- Closes the rear of a kitchen cupboard and keeps it square. The front is open for doors, so this part takes the sideways force when the unit is dragged: about 400 N.
- Datum: x from the cupboard's middle; y = 0 on the inner faces of the side walls' rear flanges, positive to the rear; z = 0 under the walls' top flanges.
- Side walls: outer faces at x = ±400, sheet 1.2 mm, inner bend radius 1.2 mm. Their rear flanges are 40 mm wide and turned inward.
- Floor: top at z = -393.8, with a rear lip down to z = -413.8. The floor can be set to touch this part.
- Two M5 screws pass upward at x = ±387, y = -13.8 into the unit above. Allow for welding tolerances.
- Wet cleaning, food kitchen. 600 a year.

The part has to close an opening and carry shear, and one flat sheet does both. I take 304, 1.2 mm, laser cut with a single fold. At 400 N the shear is 400 / (794 x 1.2) = 0.4 MPa, so stiffness and welding set the thickness, not strength.

The sheet is 413.8 mm high and reaches the lower edge of the floor's lip, so it can be spot welded to lip and side flanges. It is 794 mm wide. The walls' inside bends begin at x = ±397.6, and the sheet ends 0.6 mm before them, so it lies flat on the flanges.

The top edge folds forward by 20 mm. This stiffens it and gives the two M5 screws a seat. Their holes are 6.6 mm, which lets the unit above shift 0.8 mm each way to find its place.

The part in FreeCAD (millimetres):

```python
"""Cabinet back."""

import math

import FreeCAD as App
import Part
from FreeCAD import Vector

WIDTH = 800
HEIGHT = 850
T = 1.2
RELIEF = 2.5  # each end of the sheet stops this many thicknesses short of the side wall's outer face
M6_CLEAR = 6.6
TOP_H = 290
BASE = HEIGHT - TOP_H
CAB_H = 425
CAB_TOP = BASE - T
CAB_LOW = CAB_TOP - CAB_H
FLOOR_Z = CAB_LOW + 30
FLOOR_LIP = 20
RAIL_LIP = 20
PIVOT_X = 387
HINGE_HOLES = (15, 60)

bottom = FLOOR_Z - FLOOR_LIP - CAB_TOP + T
length = WIDTH - 2 * RELIEF * T

# Sheet bent at an inner radius of T
x0 = -length / 2
outer = -2 * T + 2 * T * math.sqrt(0.5)
inner = -2 * T + T * math.sqrt(0.5)
p1 = Vector(x0, 0, bottom)
p2 = Vector(x0, 0, -2 * T)
p3 = Vector(x0, -2 * T, 0)
p4 = Vector(x0, -RAIL_LIP, 0)
p5 = Vector(x0, -RAIL_LIP, -T)
p6 = Vector(x0, -2 * T, -T)
p7 = Vector(x0, -T, -2 * T)
p8 = Vector(x0, -T, bottom)
profile = Part.Wire([
    Part.makeLine(p1, p2),
    Part.Arc(p2, Vector(x0, outer, outer), p3).toShape(),
    Part.makeLine(p3, p4),
    Part.makeLine(p4, p5),
    Part.makeLine(p5, p6),
    Part.Arc(p6, Vector(x0, inner, inner), p7).toShape(),
    Part.makeLine(p7, p8),
    Part.makeLine(p8, p1),
])
back = Part.Face(profile).extrude(Vector(length, 0, 0))

holes = [
    Part.makeCylinder(M6_CLEAR / 2, 3 * T, Vector(x, T - HINGE_HOLES[0], -2 * T))
    for x in (-PIVOT_X, PIVOT_X)
]
back = back.cut(holes)

result = back
Part.show(result)
```
